The shaft carries a 180 W motor's rotor and fan and drives the customer's coupling or pulley. Positions run from the shoulder of the drive end towards the fan.

- Drive end: 11 mm diameter, 23 mm long, ahead of the shoulder; key 4 x 4 x 16 mm, 12.5 mm over the key; M4 centre thread 10 mm deep.
- Lip seals on 14 mm diameter, at 1 to 8 and 152 to 159 mm.
- Ball bearings 15 x 35 x 11 mm, at 11 to 22 and 138 to 149 mm. The first fixes the shaft both ways against 200 N.
- Rotor core: 20 mm bore, at 52 to 108 mm, pressed on from the fan end.
- Fan: 12 mm bore with a flat 5 mm from the axis, at 162 to 174 mm; it must not come off.

Loads are 300 N radial at the middle of the drive end and 5 N m peak torque. The rotor is ground and balanced on this shaft. 30,000 a year.

Everything here is round and in line, so it is turned from C45 bar; then the keyway and fan flat are milled and the seats ground between centres. Both ends have 60° centres, which also serve to grind and balance the rotor.

Diameters rise from each end to a 23 mm collar at 48 to 52 mm, the stop for the rotor core. Every piece slides over smaller steps to its own seat. The core's seat is 20.02 mm and the bearings' 15.01 mm, both tight. A knurl, not drawn, raises the core's seat by 0.1 mm more.

Bare, the 14 mm steps could catch the seals' lips: the chamfers there are 0.5 mm at 45° and start at 13 mm, where a lip wants a slim lead-in from about 12 mm. That would use up the fan's shoulder and most of the drive end's, so both seals go on over a thin tapered sleeve, before the fan and the key. Its nose stands ahead of the shaft's end and starts below 12 mm; its skirt covers the 14 mm edge, and it is drawn off once the seal is seated. Whoever replaces a seal needs the sleeve too.

The first bearing sits between a shoulder at 22 mm and a circlip groove at 9.9 to 11 mm, so it takes thrust both ways. A second groove, just behind the fan, takes the circlip that keeps it on.

Bending is worst where the 11 mm end meets its shoulder: 300 × 11.5 = 3,450 N mm over 131 mm³ gives 26 MPa. Peak torque adds 19 MPa of shear. Both are low for C45, even with a sharp corner.

The model, in build123d:

```python
"""Shaft. Its axis is Z: z = 0 is the drive end's shoulder, and z runs towards the fan. Names in _Y are places along it."""

from math import radians, tan
from build123d import *

FOOT_B = 80
FOOT_C = 40
END_D, END_L, END_THREAD = 11, 23, 10
KEY_W, KEY_L, KEY_DEPTH = 4, 16, 2.5  # ISO 773
MID = FOOT_C + FOOT_B / 2
TAP_DRILL = {4: 3.3, 5: 4.2}
HALF_L = 52
POCKET_Z = 17
BEARING_ID = 15
BEARING_W = 11
SEAL_ID = 14
CORE_L = 56
BODY_D, ROTOR_ID, ROTOR_GRIP, BEARING_GRIP = 19, 20, 0.02, 0.01  # a knurl, not drawn, raises the core's seat by 0.1 more
CORE_STOP_D, CORE_STOP_L = 23, 4
FAN_SEAT_D, FAN_FLAT, FAN_Y, FAN_HUB_L, SHAFT_TAIL = 12, 5, 162, 12, 178
FAN_GROOVE_D = 11.5
BEARING_GROOVE_D = 14.3
CLIP_GROOVE_W = 1.1
DRIVE_SHOULDER = MID - HALF_L - POCKET_Z + BEARING_W
FAN_SHOULDER = 2 * MID - DRIVE_SHOULDER
FAN_CLIP_Y, BEARING_CLIP_Y = FAN_Y + FAN_HUB_L + 0.2, DRIVE_SHOULDER - BEARING_W - CLIP_GROOVE_W
SHAFT_STEPS = [  # diameter, and the z at which it ends
    (END_D, 0), (SEAL_ID, DRIVE_SHOULDER - BEARING_W - 3), (BEARING_ID + BEARING_GRIP, DRIVE_SHOULDER),
    (BODY_D, MID - CORE_L / 2 - CORE_STOP_L), (CORE_STOP_D, MID - CORE_L / 2),
    (ROTOR_ID + ROTOR_GRIP, MID + CORE_L / 2), (BODY_D, FAN_SHOULDER),
    (BEARING_ID + BEARING_GRIP, FAN_SHOULDER + BEARING_W + 1), (SEAL_ID, FAN_Y), (FAN_SEAT_D, SHAFT_TAIL)]
SHAFT_CHAMFER, CENTRE_D = 0.5, 5.5  # too short a lead-in for the seals' lips: they go on over a tapered sleeve
CENTRE_DEPTH = CENTRE_D / 2 / tan(radians(30))


def rounded_outline(points, radii):
    """Sketches a polygon; radii rounds its corners, by their index."""
    with BuildSketch() as outline:
        with BuildLine():
            Polyline(*points, close=True)
        make_face()
        for index, radius in radii.items():
            fillet(outline.vertices().sort_by_distance((*points[index], 0))[0], radius)
    return outline.sketch


def turned(points, mode=Mode.ADD, radii=None):
    """Revolves an outline of (r, z) about Z."""
    revolve(Plane.XZ * rounded_outline(points, radii or {}), Axis.Z, mode=mode)


def ring(outside, inside, z0, z1, mode=Mode.ADD):
    turned([(inside / 2, z0), (outside / 2, z0), (outside / 2, z1), (inside / 2, z1)], mode)


def within(points):
    """The solid between Z and a line of (r, z)."""
    with BuildPart() as solid:
        turned([(0, points[0][1]), *points, (0, points[-1][1])])
    return solid.part


def shaft_outline(steps=SHAFT_STEPS):
    """(r, z) along the shaft: shoulders are chamfered, and the smallest steps are cones."""
    points, start = [], -END_L
    radii = [0, *(d / 2 for d, _ in steps), 0]
    for before, r, after, (_, end) in zip(radii, radii[1:], radii[2:], steps):
        edge = r - SHAFT_CHAMFER
        points += [(edge, start)] * (edge > before + 0.2)
        points += [(r, start + SHAFT_CHAMFER * (r > before)), (r, end - SHAFT_CHAMFER * (r > after))]
        points += [(edge, end)] * (edge > after + 0.2)
        start = end
    return points


with BuildPart() as shaft:
    add(within(shaft_outline()))
    for d, y in ((BEARING_GROOVE_D, BEARING_CLIP_Y), (FAN_GROOVE_D, FAN_CLIP_Y)):
        ring(BODY_D, d, y, y + CLIP_GROOVE_W, Mode.SUBTRACT)
    with BuildSketch(Plane((0, END_D / 2 - KEY_DEPTH, -END_L / 2), (0, 0, 1), (0, 1, 0))):
        SlotOverall(KEY_L, KEY_W)
    extrude(amount=KEY_W, mode=Mode.SUBTRACT)
    with Locations((0, FAN_FLAT, FAN_Y)):
        Box(FAN_SEAT_D, 3, SHAFT_TAIL - FAN_Y, align=(Align.CENTER, Align.MIN, Align.MIN), mode=Mode.SUBTRACT)
    with Locations(Plane((0, 0, -END_L), z_dir=(0, 0, -1))):
        CounterSinkHole(2, CENTRE_D / 2, END_THREAD, 60)
        Hole(TAP_DRILL[4] / 2, END_THREAD + 3)
    turned([(0, SHAFT_TAIL), (CENTRE_D / 2, SHAFT_TAIL), (0, SHAFT_TAIL - CENTRE_DEPTH)], Mode.SUBTRACT)

result = shaft.part
```
